- Job: carries the tyre of a robot vacuum's drive wheel and turns it with the axle. Origin: middle of the wheel; z toward the gear case, mm.
- Tyre: TPU, moulded straight onto this piece; seat 56 in diameter, 18 wide. It must not creep off sideways.
- Axle: steel, knurled 6 in diameter from z -7.5 to 6.3, with a 9 mm head against z -7.5.
- Gear case: face at z 10.5, with a boss 13 in diameter that reaches to z 6.5 round the axle's bush.
- Housing wall on the other side at about z -10.
- Load: 18 N on the wheel, 0.6 N m peak torque when climbing a door sill.
- Hair and grit wind round axles here and should be kept from the bush.
- Volume: two a robot, 120,000 a year.

A knurled axle pressed into plastic calls for a tough one, and the hub must also stand the heat of having its tyre moulded on. PA6 does both.

At 0.6 N m the knurl carries 0.6/0.003 = 200 N round its surface. I give it nearly the whole 13.8 mm of knurl, in a bore of 5.94 mm.

The rim is 2 mm thick and joined to the boss by a 2 mm web in the middle plane, where the mould parts. Six ribs on the side away from the case stiffen it, and six windows between them save material.

A ridge round the rim, 1 mm high, keys the tyre against side forces. The hub's gate is there too, since the tyre hides its mark.

On the case side a ring reaches to z 8.5 round the 13 mm boss. They overlap by 2 mm with a gap of 0.9 mm, so hair has to turn two corners to reach the bush.

CAD program (FreeCAD, mm):

```python
"""Wheel hub."""

import FreeCAD as App
import Part
from FreeCAD import Vector
from math import cos, radians, sin, tan

WALL = 2
DRAFT = 1


def polar(r, angle, z=0):
    return Vector(r * cos(radians(angle)), r * sin(radians(angle)), z)


WHEEL_W = 18
WHEEL_X = 113
RIM_D = 56
CASE_X = 123.5
AXLE_STEPS = ((9, -19.2, -18), (6, -18, -4.2), (4.96, -4.2, 8.3), (4, 8.3, 17.8))  # diameter, from, to


def rect(x0, x1, y0, y1, z):
    points = [Vector(x0, y0, z), Vector(x1, y0, z), Vector(x1, y1, z), Vector(x0, y1, z)]
    return Part.makePolygon(points + points[:1])


def band(r0, r1, a0, a1, z):
    mid = (a0 + a1) / 2
    return Part.Face(Part.Wire([
        Part.Arc(polar(r0, a0, z), polar(r0, mid, z), polar(r0, a1, z)).toShape(),
        Part.LineSegment(polar(r0, a1, z), polar(r1, a1, z)).toShape(),
        Part.Arc(polar(r1, a1, z), polar(r1, mid, z), polar(r1, a0, z)).toShape(),
        Part.LineSegment(polar(r1, a0, z), polar(r0, a0, z)).toShape(),
    ]))


def bar(x0, x1, y0, y1, a, b, draft=DRAFT):
    """The rectangle at a, narrowing by the draft toward b."""
    d = abs(b - a) * tan(radians(draft))
    return Part.makeLoft([rect(x0, x1, y0, y1, a), rect(x0 + d, x1 - d, y0 + d, y1 - d, b)], True, True)


def lead_in(d, z, way, size=0.4):
    """A chamfer at the mouth of a hole that runs from z, up (1) or down (-1)."""
    return spun([(0, z), (d / 2 + size, z), (d / 2 - size, z + 2 * way * size), (0, z + 2 * way * size)])


def spun(profile):
    """A profile in (radius, z), revolved about z."""
    points = [Vector(r, 0, z) for r, z in profile]
    face = Part.Face(Part.makePolygon(points + points[:1]))
    return face.revolve(Vector(0, 0, 0), Vector(0, 0, 1), 360)


def hub_envelope():
    half, r = WHEEL_W / 2, RIM_D / 2
    return [(0, -half), (r - 0.2, -half), (r, -1.2), (r + 1, -1), (r + 1, 1), (r, 1.2), (r - 0.2, half), (0, half)]


half, inner, shift = WHEEL_W / 2, RIM_D / 2 - WALL, CASE_X - WHEEL_X
near, far = AXLE_STEPS[1][1] + shift, AXLE_STEPS[1][2] + shift

hub = spun(hub_envelope())
hub = hub.cut(spun([(0, -half), (inner + 0.2, -half), (inner, -1), (5, -1), (4.8, near), (0, near)]))
hub = hub.cut(spun([(0, half), (inner + 0.2, half), (inner, 1), (9, 1), (8.8, half - 0.5), (7.4, half - 0.5), (7.2, 1), (5, 1), (4.8, far), (0, far)]))  # with the dust lip

spoke = bar(4, inner + 1, -0.8, 0.8, -1, near + 0.5)
spokes = [spoke.rotated(Vector(0, 0, 0), Vector(0, 0, 1), a) for a in range(0, 360, 60)]
hub = hub.multiFuse(spokes).removeSplitter()

for a in range(0, 360, 60):
    hub = hub.cut(band(12, inner - 2.5, a + 12, a + 48, -1).extrude(Vector(0, 0, 2)))

hub = hub.cut(Part.makeCylinder((AXLE_STEPS[1][0] - 0.06) / 2, WHEEL_W, Vector(0, 0, -half)))
hub = hub.cut(lead_in(AXLE_STEPS[1][0], near, 1))

result = hub.removeSplitter()
Part.show(result)
```
